- Spreads the load of an exoskeleton's stiff back plate over the wearer's lower back, with cushions in front of it.
- Datum: the back plate's centre line and the height of its side arms; sizes as (across, up), each on both sides.
- Back plate: 110 mm wide up to a height of 33 mm, then about 90 mm up to 77 mm, and from there narrowing to 71 mm at 110 mm.
- Fixed by M4 screws at (33, 73), and by M3 screws at (47, 4) and (47, 29) that also clamp a 38 mm waist belt centred at height 17.
- Cover screws at (37.5, 17) and (28, 91) must come out with this part in place; their heads are up to 6.7 mm across.
- The battery plug's M2 screws, at (14.5, 33.5), are put in from behind and end 1 mm inside the back plate's front face.
- Binding tape is sewn round the edge on each side, from the belt up to the back plate; it reaches 4 mm in from the edge.
- The belt and back take about 200 N at peak. The edges must give way to the body's shape.
- Sweat; 300 a year.

The part should be wide enough to spread 200 N, yet bend at its edges where the back curves. A sheet does both. I choose 2 mm polycarbonate, which bends far without cracking, and have it routed flat from sheet, since a laser chars the edges of polycarbonate this thick. At 300 a year no forming tool is worth its price, and the body shapes it.

It is 196 mm wide and 117 mm high, and narrows toward the top in steps. Up to a height of 65 mm its sides stand 43 mm or more beyond the back plate. Taken as a strip 66 mm high, 20 N at the edge bends it by 20 x 43³ / (3 x 2,300 x 44) = 5 mm, enough to follow the back.

The fixing holes are 4.5 mm for M4 and 3.4 mm for M3. Over the four cover screws the holes are 8 mm, so heads and key pass through and the covers come off with the plate in place. Two more 3.4 mm holes lie at (14.5, 33.5), over the battery plug's screws; as these end inside the back plate, the holes are not needed and do no harm. All outer corners are rounded to 7 mm.

A needle does not pierce 2 mm polycarbonate, so each taped edge has a row of 1.5 mm stitch holes, about 5 mm apart. They lie 2 mm in from the edge, under the middle of the tape's 4 mm, and are drilled on the router. The tape is sewn through them by hand.

The model, in FreeCAD:

```python
"""Lumbar plate."""

import math
import FreeCAD as App
import Part
from FreeCAD import Vector

CLEARANCE = {2: 2.4, 3: 3.4, 4: 4.5, 5: 5.5}  # ISO 273 medium


def pair(*points):
    """Each point, and its twin on the other side of x = 0."""
    return [(side * p[0], *p[1:]) for p in points for side in (1, -1)]


def all_round(*points):
    """A closed outline from its right half."""
    return [*points, *((-x, y) for x, y in reversed(points) if x)]


SPINE_FOOT_SCREWS = pair((28, 91))
HUB_TOP_SCREWS = pair((37.5, 17))
SOCKET_Y = 33.5
PLUG_EAR = 14.5
BELT_SCREWS, LUMBAR_TOP_SCREWS = pair((47, 4), (47, 29)), pair((33, 73))
LUMBAR_T, LUMBAR = 2, [(98, -1), (98, 65), (72, 82), (56, 104), (42, 116)]
KEY_WAY = 8
STITCH, STITCH_IN, STITCH_PITCH = 1.5, 2, 5  # holes for the binding's thread: diameter, way in from the edge, pitch
STITCH_FROM = (38, 38)  # beyond the back plate's side, and above the belt


def outline(points, radius):
    """A polygon, with its corners rounded."""
    corners = [Vector(x, y, 0) for x, y in points]
    arcs = []
    for i, corner in enumerate(corners):
        back = (corners[i - 1] - corner).normalize()
        ahead = (corners[(i + 1) % len(corners)] - corner).normalize()
        half = back.getAngle(ahead) / 2
        reach = radius / math.tan(half)
        middle = corner + (back + ahead).normalize() * (radius / math.sin(half) - radius)
        arcs.append((corner + back * reach, middle, corner + ahead * reach))
    edges = []
    for i, arc in enumerate(arcs):
        edges.append(Part.Arc(*arc).toShape())
        edges.append(Part.LineSegment(arc[2], arcs[(i + 1) % len(arcs)][0]).toShape())
    return Part.Face(Part.Wire(edges))


def prism(face, low, high):
    return face.translated(Vector(0, 0, low)).extrude(Vector(0, 0, high - low))


PLUG_SCREWS = pair((PLUG_EAR, SOCKET_Y))


def with_holes(plate, points, diameter):
    return plate.cut([Part.makeCylinder(diameter / 2, LUMBAR_T + 2, Vector(x, y, -LUMBAR_T / 2 - 1)) for x, y in points])


def stitch_holes(face):
    """A row along each taped edge, from the belt up to the back plate."""
    found = []
    for edge in face.makeOffset2D(-STITCH_IN).Edges:
        count = round(edge.Length / STITCH_PITCH)
        found += [edge.valueAt(edge.getParameterByLength(edge.Length * (k + 0.5) / count)) for k in range(count)]
    return pair(*((p.x, p.y) for p in found if p.x > STITCH_FROM[0] and p.y > STITCH_FROM[1]))


def lumbar_plate():
    blank = outline(all_round(*LUMBAR), 7)
    plate = prism(blank, -LUMBAR_T / 2, LUMBAR_T / 2)
    plate = with_holes(with_holes(plate, stitch_holes(blank), STITCH), LUMBAR_TOP_SCREWS, CLEARANCE[4])
    return with_holes(with_holes(plate, PLUG_SCREWS + BELT_SCREWS, CLEARANCE[3]), HUB_TOP_SCREWS + SPINE_FOOT_SCREWS, KEY_WAY)


result = lumbar_plate()
Part.show(result)
```
